- Locates the piercing and trimming inserts of a stamping die, and slots 0.4 mm steel strip itself. 12 a year.
- x from strip centre, y from the lower shoe's entry end; slashes separate positions. The next plate starts at y 280.5.
- Inserts, 25 mm high: 92×46 R4 (0,73); 74×32 R1 (0,197.25/232.75); 12×13 R1 (±42,37.5), with heels at the foot that stand out 1.5 mm inward, 8 wide and 4 high.
- Slot punches 3×18 R1 (±43,126.25), 5 kN each; clearance 0.04 a side.
- Pilots 2.98 mm (±43,108.5/179.5/250.5). Lifters 8 mm (±52,24/55/78/106/148/179.5/215/250.5).
- Guide bushes 26 mm, heads 29×3 below: (±100,45), (−100,239), (100,219).
- Dowels 10 mm (±100,99), (−100,184), (100,169).
- Screws down: M8 (±104,18/266), (±100,78/143), (−100,207), (100,190), (0,18/125/266); M4 (±42.5,197.25/232.75).
- Rails and guards on top: M5 (±66.5,24/47), (±54,40), (±58,116/138); 4 mm pins (±66.5,13/57).
- Sensor space 34×23×10: +x edge, y 120.5.

This plate decides where the piercing and trimming openings lie, and the two slots are cut in it. It is D2, 250 × 274.5 × 25 mm: milled, drilled and tapped, then hardened, spark-eroded, wire-cut and ground. The thickness matches the inserts, so the strip meets one level face.

- **Windows:** 0.005 mm a side over the inserts. They go right through, as the wire needs.
- **Slots:** 3.08 × 18.08 mm, which gives the 0.04 mm clearance. Below a 4 mm land they widen to 4 × 19 mm, so slugs drop free. This room is spark-eroded: its 1 mm corners run 21 mm deep, too far for a 2 mm cutter.
- **Pierce inserts:** pockets 4 mm deep in the underside take their heels, which then can't rise.
- **Guide bushes:** 26 mm bores, with recesses 30 mm wide and 3 mm deep below for the heads.
- **Lifters:** 8.04 mm holes let them slide with 0.02 mm of play a side.
- **Pilots:** 3.08 mm holes, widened below.
- **Screws:** M8 heads lie in counterbores 9 mm deep, below the die face.
- **Sensor:** a notch 10 mm deep at the edge.

The model, in CadQuery:

```python
"""Entry die plate."""

import cadquery as cq

PITCH, FIRST_Y, PILOT_X = 35.5, 37.5, 43
PIERCE_D = 3
SLOT = (3, 18)
CUT_PLAY = 0.04
SEAT_PLAY = 0.005
SLIDE_PLAY = 0.02
LAND = 4
RELIEF = 0.5


def row(n):
    """y of pilot row n; the stamped parts lie between the rows, at n + 0.5."""
    return FIRST_Y + n * PITCH


def pairs(x, ys):
    return [(side * x, y) for y in ys for side in (-1, 1)]


PLATE_W = 250
EDGE = 1
SEAM_Y, SEAM_GAP = 280, 1  # the plates' ends are left as hardened, so a gap parts them
ENTRY_SIDE = (5, SEAM_Y - SEAM_GAP / 2)  # the module, from y to y
DIE_T = 25
SCREW = {4: (0.7, 4.5, 8, 5), 5: (0.8, 5.5, 9.5, 5.5), 8: (1.25, 9, 14, 9)}
CORE = {5: 4.2}
TAP_DEPTH = {5: 13}
SIDE_X, CORNER_X = 100, 104
SUB_GUIDES = pairs(SIDE_X, [45]) + [(-SIDE_X, 239), (SIDE_X, 219)]
SUB_BUSH_D = 26
SUB_HEAD_H = 3
SUB_HEAD_ROOM = 30
CORNER_SCREWS = pairs(CORNER_X, (18, 266))
SIDE_SCREWS = CORNER_SCREWS + pairs(SIDE_X, (78, 143)) + [(-SIDE_X, 207), (SIDE_X, 190)]
DIE_SCREWS = SIDE_SCREWS + [(0, y) for y in (18, 125, 266)]
DOWEL_D, DOWELS = 10, pairs(SIDE_X, [99]) + [(-SIDE_X, 184), (SIDE_X, 169)]
TRIM_AT = (0, row(1))
SLOTS = pairs(PILOT_X, [row(2.5)])
PILOT_HOLES = pairs(PILOT_X, [row(n) for n in range(2, 7)])
PIERCE_INSERT, CUT_INSERT, FLAT_INSERT = (12, 13), (92, 46), (74, 32)
INSERT_R, CUT_INSERT_R, PIERCE_OFF = 1, 4, 1
PIERCE_INSERTS = pairs(PILOT_X - PIERCE_OFF, [row(0)])
HEEL_H = 4
HEEL_ROOM = (8, 12)
HEELS = pairs(PILOT_X - PIERCE_OFF - PIERCE_INSERT[0] / 2, [row(0)])
FLAT_STATIONS = [(0, row(4.5)), (0, row(5.5))]
TIE_SCREWS = pairs(42.5, [y for _, y in FLAT_STATIONS])
NOTCH, NOTCH_DEPTH, NOTCH_Y = (34, 23), 10, 120.5  # seat for a misfeed sensor
LIFTERS = pairs(52, [24, 55, 78, 106, 148, *map(row, range(4, 7))])
LIFTER_D = 8
GUARDS = pairs(54, [40]) + pairs(58, (116, 138))
RAIL_STEP = 59
RAIL_OUT = 74
RAIL_X = (RAIL_STEP + RAIL_OUT) / 2
RAIL_SCREWS = pairs(RAIL_X, (24, 47))
RAIL_PINS = pairs(RAIL_X, (13, 57))
RAIL_PIN_D = 4
RECESS_R = 3.5

BOTTOM = cq.Workplane("XY")
TOP = cq.Workplane("XY", origin=(0, 0, DIE_T))


def pocket(size, points, r, z0, z1, grow=0):
    """Cutter for rectangles with rounded corners, from z0 to z1."""
    return (
        cq.Workplane("XY", origin=(0, 0, z0))
        .pushPoints(points)
        .rect(size[0] + 2 * grow, size[1] + 2 * grow)
        .extrude(z1 - z0)
        .edges("|Z")
        .fillet(r)
    )


# A plate with all its edges chamfered.
plate = (
    cq.Workplane("XY", origin=(0, sum(ENTRY_SIDE) / 2, 0))
    .box(PLATE_W, ENTRY_SIDE[1] - ENTRY_SIDE[0], DIE_T, centered=(True, True, False))
    .edges("not |Z")
    .chamfer(EDGE)
    .copyWorkplane(BOTTOM)
    .pushPoints(pairs(PLATE_W / 2, ENTRY_SIDE))
    .polygon(4, 2 * EDGE)
    .cutBlind(DIE_T)
)

# Insert seats, slot dies, sensor notch and heel pockets
plate = (
    plate
    .cut(pocket(CUT_INSERT, [TRIM_AT], CUT_INSERT_R, 0, DIE_T, SEAT_PLAY))
    .cut(pocket(PIERCE_INSERT, PIERCE_INSERTS, INSERT_R, 0, DIE_T, SEAT_PLAY))
    .cut(pocket(FLAT_INSERT, FLAT_STATIONS, INSERT_R, 0, DIE_T, SEAT_PLAY))
    .cut(pocket(SLOT, SLOTS, 1, 0, DIE_T, CUT_PLAY))
    .cut(pocket(SLOT, SLOTS, 1, 0, DIE_T - LAND, RELIEF))
    .cut(pocket((2 * NOTCH[0], NOTCH[1]), [(PLATE_W / 2, NOTCH_Y)], RECESS_R, DIE_T - NOTCH_DEPTH, DIE_T))
    .cut(pocket(HEEL_ROOM, HEELS, 2.5, 0, HEEL_H))
)

# Holes from the top face
plate = (
    plate.copyWorkplane(TOP)
    .pushPoints(SUB_GUIDES).hole(SUB_BUSH_D)
    .pushPoints(DOWELS).hole(DOWEL_D)
    .pushPoints(LIFTERS).hole(LIFTER_D + 2 * SLIDE_PLAY)
    .pushPoints(PILOT_HOLES).hole(PIERCE_D + 2 * CUT_PLAY)
    .pushPoints(RAIL_PINS).hole(RAIL_PIN_D)
    .pushPoints(DIE_SCREWS).cboreHole(*SCREW[8][1:])
    .pushPoints(TIE_SCREWS).cboreHole(*SCREW[4][1:])
    # Blind threads; the core hole goes three pitches deeper.
    .pushPoints(RAIL_SCREWS + GUARDS).hole(5, TAP_DEPTH[5])
    .pushPoints(RAIL_SCREWS + GUARDS).hole(CORE[5], TAP_DEPTH[5] + 3 * SCREW[5][0])
)

# Bush heads and die relief from the bottom face
result = (
    plate.copyWorkplane(BOTTOM)
    .pushPoints(SUB_GUIDES).circle(SUB_HEAD_ROOM / 2).cutBlind(SUB_HEAD_H)
    .pushPoints(PILOT_HOLES).circle(PIERCE_D / 2 + RELIEF).cutBlind(DIE_T - LAND)
)
```
